- Stiffens a folded steel foot that carries an engine on a rubber mount. Two ribs go in each foot.
- Datum: the foot's inner corner. An upright leg rises 325 mm, a sole runs out 120 mm; both are 10 thick and 140 wide, with an inside bend radius of 15.
- The mount's M16 screw passes the sole 70 mm out, on the middle line. It needs room for a socket.
- Four M16 screws hold the upright leg to the engine, 30 mm each side of the middle line, at heights of 235 and 295.
- Load: 4 kN upward at the mount, with engine vibration.
- Oil and damp.
- 1,200 a year.

Without ribs the upright leg bends freely from its screws down to the sole. The moment is 4 kN × 75 mm = 300 N·m, and the sole's corner would swing out by 3.4 mm. The rib's task is stiffness.

It is a flat plate of 8 mm S235, laser cut and welded into the corner: 110 mm along the sole and 220 mm up the leg. It stops just under the heads of the lower screws. The last 15 mm of leg up to those screws stay unribbed. Beside the two 18 mm screw holes 104 mm of width is left, which sees 300,000 / 1,733 = 173 MPa and is the foot's limit.

The outer edge slopes from 15 mm high at the toe to 15 mm wide at the top, which leaves blunt ends that take a weld. The inner corner is cut off by 20 mm to clear the bend radius of 15.

The model, in build123d:

```python
"""Engine foot rib.

y runs outward and z up, both from the crankshaft's axis: the foot's inner corner lies at y = 300, z = -380.
x = 0 is the middle of the rib's thickness.
"""

from build123d import *

FOOT_H = 130
BASE_H = 290
DECK = FOOT_H + BASE_H
MOUNT_H = 70
AXIS_Z = 880
SOLE_Z = DECK + MOUNT_H - AXIS_Z
ENGINE_FOOT_T = 10
ENGINE_RIB_T = 8
PAD_Y = 290
ENGINE_TOE = 420
ADD = Mode.ADD
X, Y, Z = Vector(1, 0, 0), Vector(0, 1, 0), Vector(0, 0, 1)
WAY = {"X": X, "Y": Y, "Z": Z}


def both(half, middle=0):
    return (middle - half, middle + half)


def across(axis, at):
    return {"X": Plane.YZ.offset(at), "Y": Plane.XZ.offset(-at), "Z": Plane.XY.offset(at)}[axis]


def outline(plane, points):
    """A polygon; a third number rounds that corner."""
    with BuildSketch(plane) as sketch:
        Polygon(*[p[:2] for p in points], align=None)
        for u, v, radius in (p for p in points if len(p) == 3):
            fillet(sketch.vertices().sort_by_distance((u, v, 0))[0], radius)
    return sketch.sketch


def pull(sketch, axis, span, mode=ADD):
    extrude(sketch, amount=span[1] - span[0], dir=WAY[axis], mode=mode)


def prism(axis, span, points, mode=ADD):
    pull(outline(across(axis, span[0]), points), axis, span, mode)


ENGINE_FOOT_BEND = 15

y, z, toe, snipe = PAD_Y + ENGINE_FOOT_T, SOLE_Z + ENGINE_FOOT_T, ENGINE_TOE - 10, ENGINE_FOOT_BEND + 5
with BuildPart() as part:
    prism("X", both(ENGINE_RIB_T / 2), [(y + snipe, z), (toe, z), (toe, z + 15), (y + 15, z + 220), (y, z + 220), (y, z + snipe)])

result = part.part
```
